We need a small corner joint for a drone's centre frame, where a 2 mm upright side plate meets a 1.5 mm horizontal plate at a right angle. Take the corner line between the two plates as datum. Each plate has one 4.5 mm hole, centred 5 mm from that line, and the two holes are 10 mm apart along it. At four of the ten corners the horizontal plate's M4 screw enters from the joint's side and ends in a thread beyond the plate. At the other six, the side plate's M4 screw ends in a nut. One piece should serve all ten. Engine, packs and fuel, about 7 kg, hang on the four upper corners, so a 3 g landing puts about 50 N on each. It works outdoors, with engine vibration. Quantity: 600 a year.

Both plates need a square face and one screw each, so a plain block does the job. It is sawn from 10 mm square 6061 bar, 20 mm long, and drilled from two sides.

The holes sit 5 mm from each end, which gives the 10 mm stagger. Drilled in the middle of the 10 mm wide faces, they also lie 5 mm from the corner line. They cross at right angles without meeting.

One hole is threaded M4 through the full 10 mm. The other is a plain 4.5 mm hole. At the four upper corners the plain hole stands upright and lets the screw go through, while the thread takes the side plate's screw. At the other six the block is turned, so the thread takes the horizontal plate's screw and the plain hole takes the bolt with its nut.

At 50 N a 10 mm deep M4 thread is hardly loaded. The size follows from the hole positions, not from strength.

The model, in build123d:

```python
"""Angle block. An M4 thread and, across it, a plain hole.

Drawn about its middle with the thread upright, as it stands at the six corners with nuts.
The corner line is then a lower edge along y, 5 mm from the middle in x and z.
"""

from build123d import *

BLOCK = 10
BLOCK_L = 20
BLOCK_HOLE = 5
M4_CLEAR = 4.5
CUT = Mode.SUBTRACT
BASE = (Align.CENTER, Align.CENTER, Align.MIN)
X = Vector(1, 0, 0)
Z = Vector(0, 0, 1)


def rod(d, start, way, length, mode=Mode.ADD):
    """A round boss, or a hole, from a point along a direction."""
    with Locations(Plane(start, z_dir=way)):
        Cylinder(d / 2, length, align=BASE, mode=mode)


with BuildPart() as piece:
    Box(BLOCK, BLOCK_L, BLOCK)
    rod(4, (0, -BLOCK_HOLE, -BLOCK / 2), Z, BLOCK, CUT)
    rod(M4_CLEAR, (-BLOCK / 2, BLOCK_HOLE, 0), X, BLOCK, CUT)

result = piece.part
```
